The inlet of a high-vacuum pump has a protective screen that users take out for washing. Something must hold it down and still come out with pliers, from above.

Heights are from the ledge on which the screen lies:
- Screen rim: 149.5 mm outside, 142 inside, 1 mm thick. Its mesh begins at 146 mm diameter and domes gently upward.
- Inlet bore: 150 mm. It has a groove 1.85 wide, centred at 1.8 mm, with its floor at 151.6 mm diameter.
- The flange's sealing face is at 8.3 mm; nothing may stand above it.
- The screen weighs about 30 g and may be pushed up by gas when the pump is vented.
- High vacuum, baked at 100 °C: bare metal, no trapped gas.
- 1,000 a year, no special tool for the user.

One bent wire does the whole job. Spring-hard stainless 301 needs no coating, and wire bending needs no costly tool.

The wire is 1.6 mm, which enters the 1.85 groove easily. In place, the ring's centre line lies on the 150 mm bore, so half the wire is in the groove and half stands in the bore, where it overlaps the screen's rim by about 0.5 mm. It stays outside the mesh, since its inner edge is at 148.4 mm.

The ring is bent larger than that, to 153 mm on its centre line, so that it keeps pressing into the groove. Bent to 150 mm, it would have no spring left once it is in: its free outside diameter, 151.6 mm, would be just that of the groove's floor. A ring bent slightly small would then lie loose, and gas under the screen could work it out.

It spans 333° when free and 340° in the groove. To pass the bore it must shrink by 4.6 mm in diameter, which closes the gap by 14 mm; about 24 mm is free between the ends, so 10 mm is left. That stresses the wire to less than 100 MPa, so it springs back fully.

Both ends turn inward on a 3.5 mm radius and run on for 4 mm, as a hold for pliers. They rise at 25°, which lifts them off the mesh yet keeps them below the sealing face.

CAD program (CadQuery, mm):

```python
"""Snap ring, drawn free. The gap is centred on +x; z = 0 is the wire's centre, 1.8 mm above the screen's ledge."""

import cadquery as cq
import math

SCREEN_D = 150
SNAP_WIRE = 1.6
SNAP_FREE_D = 153  # centre line as bent; the groove holds it at SCREEN_D, so that it keeps pressing outward
SNAP_ARC = 340 * SCREEN_D / SNAP_FREE_D  # the same wire spans 340 in the groove
TANG_R, TANG_L, TANG_RISE = 3.5, 4, 25  # its ends turn inward and rise off the mesh, for pliers
SNAP_START = 180 - SNAP_ARC / 2

bend_mid = (-TANG_R * (1 - math.cos(math.pi / 4)), -TANG_R * math.sin(math.pi / 4))
end = cq.Workplane("XY").threePointArc(bend_mid, (-TANG_R, -TANG_R)).hLine(-TANG_L)
tang = (
    cq.Workplane("XZ")
    .circle(SNAP_WIRE / 2)
    .sweep(end)
    .rotate((0, 0, 0), (0, 1, 0), TANG_RISE)
    .translate((SNAP_FREE_D / 2, 0, 0))
    .rotate((0, 0, 0), (0, 0, 1), SNAP_START)
)
ring = (
    cq.Workplane("XZ")
    .moveTo(SNAP_FREE_D / 2, 0)
    .circle(SNAP_WIRE / 2)
    .revolve(SNAP_ARC, (0, 0, 0), (0, 1, 0))
    .rotate((0, 0, 0), (0, 0, 1), SNAP_START)
    .union(tang)
    .union(tang.mirror("XZ"))
)

result = ring
```
